The skirt covers the foot of a pool cleaner and gives its body shells a level deck to stand on.

All positions are from the floor point under the cleaner's centre: x right, y forward, z up.

- Below: a round flange, 134 mm across. Its top is at z = 31 in the middle and about 30.2 at x = ±46.5. Four 3.5 × 13 mm thread-forming screws come up through it at (±50, ±20), with their heads seated at z = 27.
- Above: the shells stand at z = 48.
- Through the middle: the foot's tube, about 58 mm across, which widens 20 mm up its axis to a shoulder 78 mm across. The skirt goes on over that shoulder from above. The chamber is then cemented on top of it, and is 77 mm across where its front passes the deck. The axis passes z = 50 at the centre and climbs forward at 44°.
- Two 75 g ballast bars lie on the flange, from y = −23 to 39 and z = 31 to 41, with outer faces at x = ±46.1. They slide in sideways, into slotted ribs and between stops on the flange, which hold them every way but outward; the skirt must keep them there. The ribs rise to z = 44, the stops to 34.
- A footpad, 140 mm across, rises to z = 34 inside the skirt, and its blocks reach 77 mm radius at z = 29. Stay above those.

No lifting load passes through. Chlorinated water and sun. We need 30,000 a year.

With only the shells and two light bars to hold, this is a thin cover: ASA for the sun, injection moulded with a wall of about 2.5 mm. It opens up and down, so the dome, the deck hole and the posts all draw one way.

The outside is an oval of 160 × 184 mm that domes from z = 30 up to the flat deck at 48. That clears the footpad's rim all round and its blocks by 1 mm. The deck hole is 80 × 112 mm. It passes over the foot's shoulder with 1 mm to spare on each side, and leaves over 4 mm in front of the leaning chamber.

Four 7 mm posts hang from the deck to the flange at the screw positions. They do two jobs. Each gives its screw almost 10 mm of thread, and each stands within 0.4 mm of a ballast bar's outer face, so the bars can't slide out and need no fastener. The lower edge arches up by 3 mm toward the front.

The model, in FreeCAD:

```python
"""Skirt."""

import math
import FreeCAD as App
import Part
from FreeCAD import Vector

WALL = 2.5
DRAFT = 1
DECK_Z = 48
PILOT_D = 2.8
SKIRT_Y, SKIRT_OVAL, SKIRT_Z = -16, (80, 92), 30
SKIRT_ROWS = [(0, 29), (0.4, 32), (1.5, 35.5), (3.6, 39), (6.6, 42.3), (10.5, 45), (15, 47), (20, 48.6)]  # inset, height
SKIRT_ARCH = (8, 66, 3)  # from, to, rise
DECK_HOLE_Y, DECK_HOLE = 2, (40, 56)
POSTS, POST_D = [(x, y) for x in (-50, 50) for y in (-20, 20)], 7
FLANGE_Z = 27
FLANGE_T = 4


def lean(height, degrees=DRAFT):
    """What a draft takes away over a height."""
    return height * math.tan(math.radians(degrees))


def peg(base, d, length, draft=DRAFT):
    """A round boss or core pin that stands on the base point and narrows by its draft."""
    return Part.makeCone(d / 2, d / 2 - lean(length, draft), length, base)


def skirt_dome(inset):
    ovals = []
    for step, z in SKIRT_ROWS:
        rx, ry = (half - step - inset * (1 - step / 30) for half in SKIRT_OVAL)
        center = Vector(0, SKIRT_Y, z - inset * (0.15 + step / 24))
        oval = Part.Ellipse(center + Vector(0, ry, 0), center + Vector(-rx, 0, 0), center)
        ovals.append(Part.Wire(oval.toShape()))
    dome = Part.makeLoft(ovals, True, False, False, 8)
    return dome.cut(Part.makeBox(300, 300, 50, Vector(-150, -150, DECK_Z - inset)))


def skirt_underside():
    """All below the skirt's lower edge, which arches a little toward the front."""
    start, end, rise = SKIRT_ARCH
    x = -150
    arch = Part.BSplineCurve()
    arch.interpolate(
        Points=[Vector(x, start, SKIRT_Z), Vector(x, (start + end) / 2 + 4, SKIRT_Z + rise), Vector(x, end, SKIRT_Z)],
        InitialTangent=Vector(0, 1, 0),
        FinalTangent=Vector(0, 1, 0),
    )
    outline = Part.makePolygon([
        Vector(x, y, z)
        for y, z in [(end, SKIRT_Z), (150, SKIRT_Z), (150, -20), (-180, -20), (-180, SKIRT_Z), (start, SKIRT_Z)]
    ])
    profile = Part.Face(Part.Wire([arch.toShape()] + outline.Edges))
    return profile.extrude(Vector(300, 0, 0))


def rounded_rectangle(half_x, half_y, radius, z):
    """A rounded rectangle about the middle of the deck hole."""
    cx, cy = half_x - radius, half_y - radius
    edges = []
    corners = [(cx, cy, 0), (-cx, cy, 90), (-cx, -cy, 180), (cx, -cy, 270)]

    def on_corner(corner, turn):
        x, y, angle = corner
        a = math.radians(angle + turn)
        return Vector(x + radius * math.cos(a), DECK_HOLE_Y + y + radius * math.sin(a), z)

    for i, corner in enumerate(corners):
        following = corners[(i + 1) % 4]
        edges.append(Part.Arc(*(on_corner(corner, turn) for turn in (0, 45, 90))).toShape())
        edges.append(Part.LineSegment(on_corner(corner, 90), on_corner(following, 0)).toShape())
    return Part.Wire(edges)


def deck_hole():
    """Where foot and chamber pass through the skirt, under the shells"""
    z, height, radius = DECK_Z - 2 * WALL, 3 * WALL, DECK_HOLE[0] - 1
    grow = lean(height)
    bottom = rounded_rectangle(DECK_HOLE[0], DECK_HOLE[1], radius, z)
    top = rounded_rectangle(DECK_HOLE[0] + grow, DECK_HOLE[1] + grow, radius + grow, z + height)
    return Part.makeLoft([bottom, top], True, True)


def flange_top(x):
    """The foot's flange thins toward its sides by its draft."""
    return FLANGE_Z + FLANGE_T - lean(abs(x))


skirt = skirt_dome(0)
skirt = skirt.cut(skirt_dome(WALL))
skirt = skirt.cut(skirt_underside())
skirt = skirt.cut(deck_hole())
for x, y in POSTS:
    foot = Vector(x, y, flange_top(abs(x) - POST_D / 2))
    skirt = skirt.fuse(peg(foot, POST_D, DECK_Z - WALL / 2 - foot.z, -0.6))
    skirt = skirt.cut(peg(foot, PILOT_D + 0.1, DECK_Z - WALL - foot.z, 0.5))

result = skirt.removeSplitter()
Part.show(result)
```
